On the robot's housing, a removable front strip meets a side cover along a seam 1.5 mm wide. Both are 4 mm painted ABS and lie flush. The side cover goes on second and is screwed down elsewhere; the strip has no screws of its own. We need a small piece that lets the side cover hold the strip's edge down, against the steady upward push of a sponge gasket. Nothing may show outside.

Measured from the seam's middle: a rib under the strip leaves 37 mm free on that side, and there is 40 mm free under the side cover. The inner surface is flat across the seam, and arched along it with a radius of 1,246 mm. The seam's rubber seal will be cut away wherever your piece lies.

It stays on the strip when the covers come off for service. 800 a year.

A flat tab bonded under the strip, with its free end reaching beneath the side cover, does this with nothing visible. When the side cover is screwed down it presses on that end and takes the strip with it.

The tab is 50 × 20 × 4 mm. About 35 mm lies on the strip's side of the seam, which uses the room up to the rib and gives a long glued area. The other 15 mm crosses the seam and leaves 14 mm under the side cover.

ABS of the covers' own thickness glues well to them and expands with them. It is cut from flat sheet and needs no forming: over 20 mm the arch rises only 20² / (8 × 1,246) = 0.04 mm, which the glue fills. The corners are rounded to 2 mm.

The model, in CadQuery:

```python
"""Strip keeper. Its end lies under a screwed side shell, which so holds the front strip down on the collar's gasket."""

import cadquery as cq

HOUSING_WALL = 4
KEEPER = (50, 20)

keeper = (
    cq.Workplane("XY")
    .rect(*KEEPER)
    .extrude(HOUSING_WALL)
    .edges("|Z")
    .fillet(2)
)

result = keeper
```
